The drive chain of a rail cart stretches as it wears. An idler sprocket on an M20 bolt is pushed into it, and this part carries and guides that bolt.

- Datum: the bolt's axis with a new chain, on the face toward the chain. y runs in the pushing direction, z up.
- The bolt must be able to move from y = −8 to +38 and be clamped anywhere between.
- The chain's middle runs 46 mm in front of the face. At peak pull and full take-up it pushes back with about 7.5 kN along y.
- Above: the flat underside of a steel gearbox bed at z = 33.2, which can be welded to. One of the gearbox's M16 threads opens there at y = −35, 13 mm behind the face.
- Behind: a threaded block, 44 long and 56 high, slides with the bolt. A lug 12 mm thick and 40 mm high, for the jack screw, joins the back from y = −48 to −36.
- 40 a year.

A bolt that slides and clamps needs a slot in a stiff plate. I cut it by laser from 15 mm S235 and weld its top edge under the gearbox bed. At the back the fillet's leg is 4 mm at most, since the block slides 5.2 mm below the bed, and the weld stops on either side of the M16 thread.

The slot is 22 mm wide for the M20 bolt and lets it travel from −8 to +38. The plate runs from y = −48, where the jack's lug joins, to +72, which backs the sliding block at full take-up. It reaches 40 mm below the axis, so the 56 mm high block bears on it fully.

With the bolt clamped, the load is off to one side: 7.5 kN × 53.5 mm to the plate's middle is 400 N m. Beside the slot 51 mm of height remains. If one end of the slot took all of it, the stress would be 209 MPa, still under the steel's 235. In fact both ends and the top weld share it. The free lower corners are rounded to 10 mm.

The model, in build123d:

```python
"""Tensioner plate. Hangs under the gear bed; the origin is the tensioner's axis with a new chain, on the face toward the chain.
Here x runs in the pushing direction (the brief's y), y up (the brief's z), and z through the plate, away from the chain."""

from build123d import *

Z = Vector(0, 0, 1)
CLEAR = {3: 3.4, 4: 4.5, 5: 5.5, 6: 6.6, 8: 9, 10: 11, 12: 13.5, 16: 17.5, 20: 22}  # ISO 273, medium
SETTING = 3  # default travel of slots() either way; this plate's slot has its own
RAIL_H = 95
BASE_H = 30
PACKER_T = 5
RAIL_Z = BASE_H + PACKER_T
RAIL_TOP = RAIL_Z + RAIL_H
WHEEL_D = 300
AXLE_Z = RAIL_TOP + WHEEL_D / 2
BLOCK_H = 57.2
SHIM_T = 1
TUBE = 100
WALL = 6
PAD_T = 20
FRAME_Z = AXLE_Z + BLOCK_H + SHIM_T + PAD_T + TUBE / 2
DECK = FRAME_Z + TUBE / 2
TENSIONER_Y, TENSIONER_Z, TENSIONER_TRAVEL = 228, 425, (-8, 38)  # takes up 3 % of the travel chain's length
TENSIONER_BOLT = 20
SLIDE_Y = (180, 300)
SLIDE_LOW = 385
SLIDE_T = 15


def slots(d, points, on=Location(), turn=0, depth=WALL + 1, travel=(-SETTING, SETTING)):
    """Holes drawn out for setting, along a place's x or turned from it."""
    with BuildSketch(Plane(on)) as sketch:
        with Locations(*[Pos(x, y) * Rot(0, 0, turn) * Pos(sum(travel) / 2, 0) for x, y in points]):
            SlotCenterToCenter(travel[1] - travel[0], d)
    extrude(sketch.sketch, amount=depth, both=True, mode=Mode.SUBTRACT)


def outline(points, radii, plane=Plane.XY):
    """A polygon with a radius at each corner."""
    radii = radii if isinstance(radii, list) else [radii] * len(points)
    with BuildSketch(plane) as sketch:
        with BuildLine():
            Polyline(*points, close=True)
        make_face()
        for point, radius in zip(points, radii):
            if radius:
                fillet(sketch.vertices().sort_by_distance(point)[0], radius)
    return sketch.sketch


(front, rear), low, top = [y - TENSIONER_Y for y in SLIDE_Y], SLIDE_LOW - TENSIONER_Z, DECK - TENSIONER_Z
with BuildPart() as part:
    extrude(outline([(front, low), (rear, low), (rear, top), (front, top)], [10, 10, 0, 0]), amount=SLIDE_T, dir=Z)
    slots(CLEAR[TENSIONER_BOLT], [(0, 0)], depth=SLIDE_T, travel=TENSIONER_TRAVEL)

result = part.part
```
